- Purpose: hangs a 175 g toy from a rail up to 12 mm thick. The buyer clips it on by hand.
- Rail side: the rail must enter from the side and rest over the toy's middle.
- Toy side: a level bar, 2.3 mm in diameter. Over its middle 4.4 mm it has two upright flats, 1.75 mm apart. The legs at its ends leave 9.1 mm between them.
- Below the bar: a domed cap, whose top is 4.6 mm under the bar's axis.
- Motion: tilts on the bar until it lies against the cap. It should stand upright by itself on a table.
- Load: 10 N steady, in line with the toy.
- Room: up to 50 mm above the bar.
- Quantity: 200,000 a year, used indoors.

The hook clips on at one end and carries 10 N at the other. PP does both in one moulding, parted flat through its middle, with a side pin for the eye.

The eye's bore is 2.22 mm, 0.08 less than the bar, so friction holds the hook up. Its gap is 1.6 mm. Laid level, the hook passes over the 1.75 mm flats. Upright, the gap faces 2.3 mm and stays on. The eye's back is deepened to 4 mm from the bar's axis, because the load runs round that side.

The bow is 6 mm thick and opens about 19 mm inside, with a mouth of 12.7 mm for the rail. It stands 12 mm off the line of pull: 120 N mm / 21.2 mm³ is 5.7 MPa, and about 8 with the curve and the direct pull. The load is steady and PP creeps, so it bears only about 10 MPa for long. A bow of 4 mm would carry about 24 MPa: short of PP's yield near 33, but enough to open it slowly. The price of 6 mm is over twice the cooling time in the mould, which goes with the square of the thickness. A hard tug, past about 40 N, will still open the bow. The tip is blunt, for a child's sake.

CAD program (CadQuery, mm):

```python
"""Hook."""

import math

import cadquery as cq

LOOP_D = 2.3
HOOK_D = 6  # keeps the bow near 8 MPa under a steady 10 N; PP bears only about 10 for long
HOOK_TIP_D = 3.2
HOOK_TIP_L = 3.5
HOOK_STEM = 9.2
EYE_D, EYE_W, EYE_ROUND = 5.4, 4.2, 1.4
EYE_BACK = 4  # from the bar's middle to the eye's back, which carries the toy
EYE_GAP = 1.6
EYE_GRIP = 0.08
HOOK_BENDS = ((5, 80), (9, -144), (16.5, -45), (10.5, -49), (8, 70))  # radius and angle of each arc


def eye_opening():
    """The bore of the hook's eye, and its flared gap."""
    throat = [(0, EYE_GAP / 2), (LOOP_D / 2, EYE_GAP / 2), (EYE_D, EYE_GAP)]
    bore = cq.Workplane("YZ").circle((LOOP_D - EYE_GRIP) / 2).extrude(HOOK_D, both=True)
    gap = (
        cq.Workplane("YZ")
        .polyline([(x, -y) for x, y in throat] + throat[::-1])
        .close()
        .extrude(HOOK_D, both=True)
    )
    return bore.union(gap)


def make_hook():
    start = EYE_D / 2 - 1
    line = cq.Workplane("XZ").moveTo(0, start).lineTo(0, HOOK_STEM)
    x, z, heading = 0, HOOK_STEM, 90
    for radius, angle in HOOK_BENDS:
        to_centre = heading + math.copysign(90, angle)
        cx = x + radius * math.cos(math.radians(to_centre))
        cz = z + radius * math.sin(math.radians(to_centre))
        middle, end = [
            (
                cx - radius * math.cos(math.radians(to_centre + turn)),
                cz - radius * math.sin(math.radians(to_centre + turn)),
            )
            for turn in (angle / 2, angle)
        ]
        line = line.threePointArc(middle, end)
        x, z = end
        heading += angle
    hook = (
        cq.Workplane(cq.Plane(origin=(0, 0, start), xDir=(0, 1, 0), normal=(0, 0, 1)))
        .circle(HOOK_D / 2)
        .sweep(line.wire())
    )

    # blunt tip
    way_x, way_z = math.cos(math.radians(heading)), math.sin(math.radians(heading))
    reach, tip_r = HOOK_TIP_L, HOOK_TIP_D / 2
    tip = (
        cq.Workplane(cq.Plane(origin=(x, 0, z), xDir=(way_x, 0, way_z), normal=(-way_z, 0, way_x)))
        .moveTo(0, 0)
        .lineTo(0, HOOK_D / 2)
        .lineTo(reach, tip_r)
        .threePointArc(
            (reach + tip_r * math.sqrt(0.5), tip_r * math.sqrt(0.5)),
            (reach + tip_r, 0),
        )
        .close()
        .revolve(360, (0, 0), (1, 0))
    )

    # open eye that grips the loop, deep at its back like a crane's hook
    eye = (
        cq.Workplane("YZ")
        .moveTo(0, -EYE_D / 2)
        .threePointArc((EYE_D / 2, 0), (0, EYE_D / 2))
        .ellipseArc(EYE_BACK, EYE_D / 2, 90, 270)
        .close()
        .extrude(EYE_W / 2, both=True)
        .faces("|X")
        .edges()
        .fillet(EYE_ROUND)
    )
    return hook.union(tip).union(eye).cut(eye_opening())


result = make_hook()
```
